A drive shaft is held at each end by an M6 cap screw in its centre, with your washer under the head. One washer design must fit both ends.

At the front, the shaft sits in a gearbox's hollow output, 18 mm bore and 30 mm outside. At the rear it carries a pinion with a 20 mm bore, whose keyway reaches 12.8 mm from the axis. At both ends the shaft stops 1 mm inside the part around it. The screw head is 10 mm across and 6 mm high. Behind the pinion's face there are 10 mm to a guard.

The shaft drives spur gears, so there is little end thrust. Each machine takes two, which makes 600 a year.

The washer has to bear on the hollow part and not on the shaft, so that the screw clamps. The 1 mm step at each end allows this with a flat disc.

I make it 26 mm across. At the pinion that reaches past the floor of the keyway, 12.8 mm from the axis, so the key cannot work out. At the gearbox it stays inside the 30 mm sleeve.

It is 3 mm thick. With the 6 mm screw head this takes 9 of the 10 mm in front of the guard. The hole is 6.6 mm, normal clearance for M6.

It is a plain round part, so I drill it and part it off bright bar of free-cutting steel. Tumbling takes off the burrs and zinc keeps rust away.

The part in build123d (millimetres):

```python
"""End washer."""

from build123d import *

LEAD_IN = 0.5
END_WASHER_D, END_WASHER_T = 26, 3
CLEARANCE = {3: 3.4, 4: 4.5, 5: 5.5, 6: 6.6, 8: 9, 10: 11}


def outline(corners, plane=Plane.XY):
    """A polygon; a third number rounds that corner."""
    if sum(a[0] * b[1] - a[1] * b[0] for a, b in zip(corners, [*corners[1:], corners[0]])) < 0:
        corners = corners[::-1]
    with BuildSketch() as sketch:
        Polygon(*[c[:2] for c in corners], align=None)
        for x, y, radius in (c for c in corners if len(c) == 3 and c[2]):
            fillet(sketch.vertices().sort_by_distance((x, y, 0))[0], radius)
    return plane * sketch.sketch


def half_section(*runs):
    """Runs of (diameter, z), to be revolved about Z."""
    return outline([(d / 2, z) for run in runs for d, z in run], Plane.XZ)


def sleeve_section(bore, outside, low, high, edge=0.0):
    if not edge:
        return half_section([(bore, low), (outside, low), (outside, high), (bore, high)])
    return half_section(chamfered(outside, low, high, edge), chamfered(bore, low, high, -edge)[::-1])


def chamfered(d, low, high, edge=LEAD_IN):
    """A diameter with a chamfer at each end; a negative edge gives a bore."""
    return [(d - 2 * edge, low), (d, low + abs(edge)), (d, high - abs(edge)), (d - 2 * edge, high)]


with BuildPart() as washer:
    revolve(sleeve_section(CLEARANCE[6], END_WASHER_D, 0, END_WASHER_T), Axis.Z)

result = washer.part
```
